On the right side of a robot's forearm, wires leave the casting, run along its flat face and dive into the wrist joint. Cover them.

Datum: the wrist axis, on that milled face. Round the axis the face ends at a radius of 39 mm, and a bearing flange of 43 mm stands about 4 mm proud. An access window lies 60 to 112 mm behind the axis, within 33 mm above and below. The wires and a 4 mm air tube bow out as much as 9 mm from the face. M3 threads are at 118 mm behind on the centre line, and at 52 mm behind, 32 mm above and below.

The forearm rolls and sweeps past trays, so keep it slim and free of edges. Dry indoor air, no parts over 1 mm to enter, 1,500 pieces a year.

Slimness decides the depth. The air tube needs 9 mm, so the cover is 12 mm deep with a 2 mm wall, which leaves 10 mm inside.

It is moulded in PC-ABS. The rim lies on the milled face and is 163 mm long and 83 mm high. At the wrist it follows a 38 mm radius, just inside the edge of the face. At the rear it ends 125 mm behind the axis, past the window and the rear screw. The sides roll over into the flat outer face, so trays slide off it and the shell draws from its mould in one direction.

Three screw wells stand on the casting itself. The heads sink below the surface, and M3 × 6 screws are long enough through the 2 mm floors. With its three screws out, the cover opens the wires and the window together.

The part in CadQuery (millimetres):

```python
"""Forearm cable cover.

The origin is on the wrist axis, 37 mm inside the milled face: x forward, y to the left, z up.
The rim lies at y = -37, and the cover rises from it toward -y.
"""

import math
import cadquery as cq

SMALL_COVER_WALL = 2
CLEARANCE = {2.5: 2.9, 3: 3.4, 4: 4.5, 5: 5.5, 8: 9}
HEAD = {2.5: 4.5, 3: 5.5, 4: 7, 5: 8.5, 8: 13}  # ISO 4762


def polar(r, angle, centre=(0, 0)):
    return centre[0] + r * math.cos(math.radians(angle)), centre[1] + r * math.sin(math.radians(angle))


FOREARM_RIGHT = -37
FOREARM_COVER_RIM = [(-87, 0, 38), (-44, 257.5, 299), (0, 0, 38), (-44, -257.5, 299)]
FOREARM_CABLE_FACE = [(-80.5, 0, 31), (-40, 266.5, 300), (0, 0, 31), (-40, -266.5, 300)]
FOREARM_CABLE_DEPTH = 12
FOREARM_SCREWS = [(-118, 0), (-52, 32), (-52, -32)]


def arcs(outline, inset=0):
    """Start, middle and end of each arc of an outline."""
    normals = []
    for (u, v, r), (u2, v2, r2) in zip(outline, outline[1:] + outline[:1]):
        normals.append(math.degrees(math.atan2(v2 - v, u2 - u) - math.acos((r - r2) / math.hypot(u2 - u, v2 - v))))
    found = []
    for (u, v, r), first, last in zip(outline, normals[-1:] + normals, normals):
        sweep_angle = (last - first) % 360 if r > 0 else -((first - last) % 360)
        found.append([polar(r - inset, first + sweep_angle * part, (u, v)) for part in (0, 0.5, 1)])
    return found


def contour(outline, rise, inset=0):
    """The closed outline at a height above the rim."""
    points = arcs(outline, inset)
    wire = cq.Workplane("XZ", origin=(0, FOREARM_RIGHT - rise, 0)).moveTo(*points[0][0])
    for arc, following in zip(points, points[1:]):
        wire = wire.threePointArc(arc[1], arc[2]).lineTo(*following[0])
    return wire.threePointArc(points[-1][1], points[-1][2]).close().val()


def dish(low, high, rim_inset, face_inset):
    """A body that rises from the rim and rolls over into a flat face."""
    sections = []
    for rise, draw in ((0, 0), (0.36, 0.09), (0.65, 0.29), (0.86, 0.59), (1, 1)):
        outline = [
            tuple(a + (b - a) * draw for a, b in zip(*pair))
            for pair in zip(FOREARM_COVER_RIM, FOREARM_CABLE_FACE)
        ]
        sections.append(contour(outline, low + (high - low) * rise, rim_inset + (face_inset - rim_inset) * draw))
    return cq.Workplane(obj=cq.Solid.makeLoft(sections))


def turned(profile):
    """A body of revolution that stands on the rim's plane, from (diameter, height) corners."""
    return (
        cq.Workplane("XY")
        .polyline([(d / 2, FOREARM_RIGHT - height) for d, height in profile])
        .close()
        .revolve(360, (0, 0, 0), (0, -1, 0))
    )


wall = SMALL_COVER_WALL
d = HEAD[3] + 0.9

# The recess for a cover's screw with its hole, and the cup round them that stands on the seat
recess = turned([
    (0, -0.5), (CLEARANCE[3], -0.5), (CLEARANCE[3] + 0.1, wall),
    (d, wall), (d + 1.4, wall + 40), (0, wall + 40),
])
cup = turned([(0, 0), (d + 3, 0), (d + 4.4, 40), (0, 40)])

# Outside and room of the cover
outside = dish(0, FOREARM_CABLE_DEPTH, 0, 0)
room = dish(-0.5, FOREARM_CABLE_DEPTH - wall, wall, 0.4 * wall)
for u, v in FOREARM_SCREWS:
    outside = outside.cut(recess.translate((u, 0, v)))
    room = room.cut(cup.translate((u, 0, v)))

result = outside.cut(room)
```
